Design the catch that locks a power supply into a server bay. In mm: x rearward from the module's front, y from its middle plane, z from mid-height.

The module's left wall lies between y −42.2 and −43. Two collars stand on its inside at x 131 and 146, z 0, 4.6 in diameter and 1.2 high, ready to be flared. Slots in the wall run from x 184.2 to 194.2, 5.5 to 9.7 above and below the middle. Through these the catch must reach 2.5 beyond the wall into two bay slots 18 apart. It gives way on insertion and holds against a 150 N pull.

At x 196 the rear panel has a notch 12 high, which stops inward travel at y −36.7. A moulded thumb grip needs a flat seat on y −36, from x 207 to 223. Inside the wall only 2.3 is free ahead of x 166. Release by thumb, at most 25 N. Quantity: 200,000 a year.

With 2.3 mm of room, the catch is a single leaf that is its own spring: stainless 301, 0.7 thick, from a progressive die.

Holes of 4.7 fit over the collars. The leaf is 27 wide at the root and tapers to 10.6 from x 170 to 182, to pass the panel's notch. With a 4° preload against the wall, I estimate 13 N at the grip to bring the barbs flush. The neck's start then sees 13 × 37.3 / 0.866 = 560 MPa and the root 13 × 69 / 2.2 = 410 MPa, which calls for spring-hard strip. For this preload the die also curves the leaf outward by 4° between x 150 and 170, which puts the free barbs 33.2 × tan 4° = 2.3 further out. A leaf left flat would have no preload, and 13 × 2.5 / (2.5 + 2.3) = 7 N would bring its barbs flush. The program builds the free shape. The leaf is pressed flat on the wall while the collars are flared, and the positions given here are those it then takes.

Two barbs are folded from the edges at 65°, with a 2.8 inside radius, four thicknesses; they are too short for a square bend. Their tips are 18 apart. A ramp of about 19° lets the bay push them in, and a square back at x 193.2 blocks withdrawal.

Behind the panel a 75° step brings the tongue to y −36. A 4 mm hole in it keys the moulded grip.

CAD program (FreeCAD, mm):

```python
"""Latch, free: built flat, as it lies on the wall when fitted, then given the 4 degree set that preloads it."""

import math
import FreeCAD as App
import Part
from FreeCAD import Vector

WIDTH = 86
T = 0.8  # galvanised sheet
SIDE = WIDTH / 2
INNER = SIDE - T
LEAF_T = 0.7
LEAF_R = 4 * LEAF_T  # hard strip needs wider bends
LEAF_Y = -INNER + LEAF_T / 2
LEAF_START = 125
LEAF_ROOT, LEAF_SET = 150, 4  # from the root to the taper the free leaf turns outward by so many degrees
LEAF_TAPER = (170, 182)
LEAF_W = 27
NECK_W = 10.6
JOG_X, GRIP_Y, TONGUE_END, TONGUE_HOLE = 202.4, -36, 223, (215, 4)
JOG_ANGLE = 75  # two square bends of this radius don't fit the step
STAKES_X = [131, 146]
STAKE_D = 3.8
BARB_X, BARB_LAND, BARB_OUT = (184.8, 193.2), 0.9, 2.5
BARB_ANGLE = 65  # barbs this short can't be bent square, so their slots are wider
JOG_END = JOG_X + (GRIP_Y - LEAF_Y) / math.tan(math.radians(JOG_ANGLE))
BARB_Z = NECK_W / 2 + (LEAF_R + LEAF_T / 2) * math.tan(math.radians(BARB_ANGLE / 2))
BARB_TIP = BARB_Z + (LEAF_Y + SIDE + BARB_OUT) / math.tan(math.radians(BARB_ANGLE))

LEAF_OUTLINE = [(LEAF_START, LEAF_W / 2), (LEAF_TAPER[0], LEAF_W / 2), (LEAF_TAPER[1], NECK_W / 2), (TONGUE_END, NECK_W / 2)]
BARB_OUTLINE = [(BARB_X[0], -INNER + T), (BARB_X[0], -SIDE + 0.1), (BARB_X[1] - BARB_LAND, -SIDE - BARB_OUT), (BARB_X[1], -SIDE - BARB_OUT), (BARB_X[1], -INNER + T)]
STAKE_HOLE = STAKE_D + T + 0.1


def polygon_face(points):
    """Make a flat face from its corners."""
    return Part.Face(Part.makePolygon(points + points[:1]))


def round_bends(body, bends):
    """Round the edges whose midpoints are given, each with its own radius."""
    for point, radius in bends:
        edge = min(body.Edges, key=lambda e: e.CenterOfMass.distanceToPoint(Vector(*point)))
        body = body.makeFillet(radius, [edge])
    return body


HALF = LEAF_T / 2

# Barbs: a flat web with a leg bent out on either side
miter = HALF * math.tan(math.radians(BARB_ANGLE / 2))
end_y = HALF * math.cos(math.radians(BARB_ANGLE))
end_z = HALF * math.sin(math.radians(BARB_ANGLE))
outside = [(-SIDE - BARB_OUT + end_y, BARB_TIP + end_z), (LEAF_Y + HALF, BARB_Z + miter)]
inside = [(LEAF_Y - HALF, BARB_Z - miter), (-SIDE - BARB_OUT - end_y, BARB_TIP - end_z)]
barb_section = (
    outside
    + [(y, -z) for y, z in outside[::-1]]
    + [(y, -z) for y, z in inside[::-1]]
    + inside
)
barbs = polygon_face([Vector(BARB_X[0], y, z) for y, z in barb_section]).extrude(
    Vector(BARB_X[1] - BARB_X[0], 0, 0)
)
barb_mid = sum(BARB_X) / 2
barbs = round_bends(
    barbs,
    [((barb_mid, LEAF_Y - HALF, s * (BARB_Z - miter)), LEAF_R) for s in (-1, 1)]
    + [((barb_mid, LEAF_Y + HALF, s * (BARB_Z + miter)), LEAF_R + LEAF_T) for s in (-1, 1)],
)
barbs = barbs.common(
    polygon_face([Vector(x, y, -LEAF_W) for x, y in BARB_OUTLINE]).extrude(Vector(0, 0, 2 * LEAF_W))
)

# Leaf: a strip with a jog up to the grip
miter = HALF * math.tan(math.radians(JOG_ANGLE / 2))
leaf_section = [
    (LEAF_START, LEAF_Y - HALF),
    (JOG_X + miter, LEAF_Y - HALF),
    (JOG_END + miter, GRIP_Y - HALF),
    (TONGUE_END, GRIP_Y - HALF),
    (TONGUE_END, GRIP_Y + HALF),
    (JOG_END - miter, GRIP_Y + HALF),
    (JOG_X - miter, LEAF_Y + HALF),
    (LEAF_START, LEAF_Y + HALF),
]
latch = polygon_face([Vector(x, y, -LEAF_W) for x, y in leaf_section]).extrude(Vector(0, 0, 2 * LEAF_W))
latch = round_bends(
    latch,
    [
        ((JOG_X - miter, LEAF_Y + HALF, 0), LEAF_R),
        ((JOG_X + miter, LEAF_Y - HALF, 0), LEAF_R + LEAF_T),
        ((JOG_END + miter, GRIP_Y - HALF, 0), LEAF_R),
        ((JOG_END - miter, GRIP_Y + HALF, 0), LEAF_R + LEAF_T),
    ],
)
outline = polygon_face(
    [Vector(x, 0, -z) for x, z in LEAF_OUTLINE] + [Vector(x, 0, z) for x, z in LEAF_OUTLINE[::-1]]
).extrude(Vector(0, -SIDE, 0))
holes = [(x, STAKE_HOLE) for x in STAKES_X]
holes.append(TONGUE_HOLE)  # keys the grip
for x, diameter in holes:
    outline = outline.cut(Part.makeCylinder(diameter / 2, SIDE, Vector(x, 0, 0), Vector(0, -1, 0)))
latch = latch.common(outline).fuse(barbs).removeSplitter()

# Set: between root and taper the flat leaf is curved outward, so that it presses on the wall
curve = LEAF_TAPER[0] - LEAF_ROOT
curve_r = curve / math.radians(LEAF_SET)
front, rear = [
    latch.common(Part.makeBox(WIDTH, 2 * WIDTH, WIDTH, Vector(x, -WIDTH, -WIDTH / 2)))
    for x in (LEAF_ROOT - WIDTH, LEAF_TAPER[0])
]
centre = Vector(LEAF_ROOT, LEAF_Y - curve_r, 0)
curved = polygon_face(
    [
        Vector(LEAF_ROOT, LEAF_Y - HALF, -LEAF_W / 2),
        Vector(LEAF_ROOT, LEAF_Y + HALF, -LEAF_W / 2),
        Vector(LEAF_ROOT, LEAF_Y + HALF, LEAF_W / 2),
        Vector(LEAF_ROOT, LEAF_Y - HALF, LEAF_W / 2),
    ]
).revolve(centre, Vector(0, 0, -1), LEAF_SET)
rear = rear.translated(Vector(-curve, 0, 0)).rotated(centre, Vector(0, 0, 1), -LEAF_SET)
latch = front.fuse(curved).fuse(rear).removeSplitter()

result = latch
Part.show(result)
```
